A field robot's welded frame needs a member along the foot of each side, 100 a year. It joins two cross members of 40 mm square section, level with it, whose facing sides are 1060 mm apart; two more of the same section meet its inner side 400 mm either way from its middle. On its outer side, at mid-height, a rubber skirt hangs under a clamping strip with M5 screws at 0, ±200 and ±400 mm from the middle. A door switch stands on top, held by two M4 screws 11 mm either side of the middle. Crop or a boot may snag the skirt with 500 N, and the rail lives in mud and rain.

The neighbours are 40 mm square, so a 40 × 40 × 3 tube in S235 meets them flush and welds to them without brackets. It is sawn square to 1060 mm.

A 500 N snag at mid-span gives 500 × 1060 / 4 = 133 N m. At the middle screw hole that is about 32 MPa, far below yield.

A 3 mm wall is thin for a lasting thread, and the inside can't be reached once the ends are welded shut. The holes are therefore sized for rivet nuts: five of 7 mm in the outer face for M5, and two of 6 mm on top for M4. The nuts reach 10 and 9 mm inward and don't meet at the middle. All holes are drilled in a jig before welding, and the tube is powder coated with the frame.

The part in CadQuery (millimetres):

```python
"""Skirt rail."""

import cadquery as cq

BAY = 570
SKIRT_SCREWS = (-400, -200, 0, 200, 400)
TUBE, TUBE_WALL, TUBE_R = 40, 3, 6
HALF = TUBE / 2
FRAME_X = BAY - HALF
SWITCH_SCREWS = (-11, 11)
RIVET_NUT = {4: (6, 9), 5: (7, 10), 6: (9, 12)}  # thread: diameter, and length as set


def frame_tube(length, w=TUBE, h=TUBE, wall=TUBE_WALL, r=TUBE_R):
    bore = cq.Workplane("XY").box(length, w - 2 * wall, h - 2 * wall).edges("|X").fillet(r - wall)
    return cq.Workplane("XY").box(length, w, h).edges("|X").fillet(r).cut(bore)


skirt_holes = (
    cq.Workplane("XZ", origin=(0, HALF, 0))
    .pushPoints([(x, 0) for x in SKIRT_SCREWS])
    .circle(RIVET_NUT[5][0] / 2)
    .extrude(TUBE_WALL)
)
switch_holes = (
    cq.Workplane("XY", origin=(0, 0, HALF))
    .pushPoints([(x, 0) for x in SWITCH_SCREWS])
    .circle(RIVET_NUT[4][0] / 2)
    .extrude(-TUBE_WALL)
)

result = frame_tube(2 * FRAME_X - TUBE).cut(skirt_holes).cut(switch_holes)
```
